An indoor delivery robot needs a soft band round the rear of its base, which also houses a touch-sensitive strip that halts it at creeping speed. Datum: middle of the base on the floor; y to the rear, z up.

- Base wall at z = 39: 480 mm wide, rear face at y = 258, corners R109; it leans inward 0.6 degrees going up.
- Wheel arches end at y = 99 on both sides.
- Strip switch: 12 high, 4.5 thick, round the rear at z = 42 to 54. A light touch must reach it, and it must be replaceable. Its lead enters the wall at x = 0, z = 48.
- The wall has an M4 screw place on each side at y = 116, z = 51; screw heads 7.6 across must not touch what the robot brushes past.
- Stay between z = 35 and 75, and within y = 275, clear of the charging dock.
- Mopped floors, 5 to 40 °C; 2,000 a year.

The band must yield to a touch, survive scuffs and wet floors, and hold the switch. EPDM does this, moulded in one piece to the wall's curve.

It runs from z = 39 to 65 and reaches y = 266.5. The section is a channel open below, so the strip goes in from underneath and the mould's core draws out the same way. Outer wall and top are 2.5 mm; the back is 1.25 mm. That leaves about 4.6 mm for the 4.5 mm strip, so little movement is lost before it feels a touch. It also means that the channel doesn't grip the strip: thin spots of rubber adhesive on its back must hold it up, and let it be peeled out for a new one.

The ends taper a little and start at y = 100, just clear of the arches. Each has a 9.5 mm well with a 2.5 mm floor, which sinks the screw head; side pins in the mould form them. The boss about each well bridges the channel, so it runs straight up to the band's top at its full width of 15 mm: a round one would leave 4 mm of hollow above it, which would trap the core. The screws guard the ends, where a bonded band would start to peel. A notch in the middle of the back, 8 mm wide at the bottom, lets the lead through.

The model, in CadQuery:

```python
"""Rear bumper."""

import math
import cadquery as cq

THIN = 2.5
BASE_HALF, BASE_END, BASE_R = 236, 254, 105
SKIRT_Z = 39
BASE_SEAM_Z = 186
BAND = 2.5
BUMPER_Y, BUMPER_Z, BUMPER, EDGE_Z = 100, 65, 11, 48
BUMPER_SCREW, BUMPER_WELL_D, BUMPER_BOSS = (116, 51), 9.5, 15
BASE_DRAFT = 0.6


def tan(angle):
    return math.tan(math.radians(angle))


def base_inset(z):
    return (z - BASE_SEAM_Z) * tan(BASE_DRAFT)


def base_plan(z, inset):
    """The tub's plan at height z, with every side moved inward by inset."""
    return (
        cq.Sketch()
        .rect(2 * (BASE_HALF - inset), 2 * (BASE_END - inset))
        .vertices()
        .fillet(BASE_R - inset)
        .moved(cq.Location(cq.Vector(0, 0, z)))
    )


def lofted(*levels):
    """A solid through levels (height, inset) of the tub's plan."""
    return cq.Workplane("XY").placeSketch(*(base_plan(z, inset) for z, inset in levels)).loft(ruled=True)


def bumper_body(inset=0):
    """The band round one end of the tub; with inset, the channel in it."""
    low, top, out = SKIRT_Z - inset, BUMPER_Z - inset, base_inset(SKIRT_Z) - BUMPER + inset
    band = lofted((low, out), (top - 7, out + 0.4), (top - 2, out + 1.6), (top, out + 3.4 - 0.4 * inset))
    tub = lofted(*((z, base_inset(z) - BAND - 0.5 * inset) for z in (low - 1, top + 1)))
    y = BUMPER_Y + inset
    reach = (
        cq.Workplane("YZ")
        .polyline([(y, low - 1), (300, low - 1), (300, top + 1), (y + (top - low + 2) * tan(6), top + 1)])
        .close()
        .extrude(300, both=True)
    )
    return band.cut(tub).intersect(reach)


def cones(start, end, d, draft=1.5):
    """A round pin at the screw in each of the bumper's ends, d across at start; it widens by the draft."""
    # the plane of the tub's side at the screw, facing outward
    (y, z), lean = BUMPER_SCREW, math.radians(BASE_DRAFT)
    seat = cq.Plane((BASE_HALF - base_inset(z) + BAND, y, z), (0, 1, 0), (math.cos(lean), 0, math.sin(lean)))
    length = end - start
    pin = cq.Solid.makeCone(
        d / 2, d / 2 + length * tan(draft), length, seat.toWorldCoords((0, 0, start)), seat.zDir
    )
    return cq.Workplane(obj=pin).mirror("YZ", union=True)


def bumper_wells(inset=0):
    return cones(THIN - inset, 5 * BUMPER, BUMPER_WELL_D + 2 * inset)


y, z = BUMPER_SCREW
inside = bumper_body(1)

# carries the bosses up to the top, so that the core draws out
bosses = (
    cq.Workplane("XY", origin=(0, y, z - 1))
    .pushPoints([(BASE_HALF, 0), (-BASE_HALF, 0)])
    .rect(40, BUMPER_BOSS)
    .extrude(BUMPER_Z - z + 1)
)

# for its lead
notch = (
    cq.Workplane("XZ", origin=(0, BASE_END - 2, 0))
    .polyline([(4, SKIRT_Z - 1), (3, EDGE_Z + 3), (-3, EDGE_Z + 3), (-4, SKIRT_Z - 1)])
    .close()
    .extrude(-(BAND + 3.6 + 2))
)

result = (
    bumper_body()
    .cut(bumper_body(THIN))  # for the safety edge
    .union(bumper_wells(THIN).intersect(inside))
    .union(bosses.intersect(inside))
    .cut(bumper_wells())
    .cut(cones(-0.5, THIN + 1, 4.2))  # the hole in the well's floor
    .cut(notch)
)
```
